Each rear lamp of a sewer crawler sits behind a round glass that has to be held against its seal. Depths are from the housing's rear face.

- The aluminium housing has an M24 x 0.75 thread, 3.4 mm deep.
- The glass is 22.8 mm across and lies from 3 to 5 mm deep, on an O-ring that pushes back with roughly 300 N. Gas at 0.5 bar inside adds 21 N.
- The reflector's mouth is 17.6 mm wide, 5 mm deep. Its light must get out.
- Nothing may stand proud of the face, where ropes and pipe walls rub.
- Workshops must be able to take the glass out and put it back with a simple key.
- Wet, dirty surroundings; 400 a year.

A threaded ring holds the glass evenly and comes out again. It is 3 mm thick, so it ends flush with the face when it seats on the glass. I turn it from 6061 bar, the same metal as the housing, which avoids a galvanic pair in the wet.

The bore is 20.4 mm. It laps the glass by 1.2 mm all round and stays wider than the 17.6 mm reflector. Chamfers of 0.4 mm leave 2.2 mm of full thread. Counting half of that as metal, the area is π x 23.35 x 1.1 = 81 mm², so 321 N gives 4 MPa.

A slot 1.5 mm wide and 0.8 mm deep runs across the front for a flat key.

The part in build123d (millimetres):

```python
"""Rear lamp ring."""

import math
from build123d import *

LAMP_D = 24


def chamfered(points):
    """Corner points; a third figure breaks that corner by so much."""
    out = []
    for k, (u, v, *size) in enumerate(points):
        for other in (points[k - 1], points[(k + 1) % len(points)]) if size else ():
            share = size[0] / math.dist((u, v), other[:2])
            out.append((u + (other[0] - u) * share, v + (other[1] - v) * share))
        out += [] if size else [(u, v)]
    return out


def polygon(plane, *points):
    return plane * Face(Wire.make_polygon(chamfered(points)))


def half_section(*points):
    """Half the section of a round piece, from (diameter, z) or (diameter, z, chamfer)."""
    return polygon(Plane.XZ, *[(d / 2, *rest) for d, *rest in points])


d = LAMP_D

with BuildPart() as ring:
    revolve(half_section((d - 3.6, -3), (d, -3, 0.4), (d, 0, 0.4), (d - 3.6, 0, 0.3)), Axis.Z)
    Box(1.5, d, 1.6, mode=Mode.SUBTRACT)

result = ring.part
```
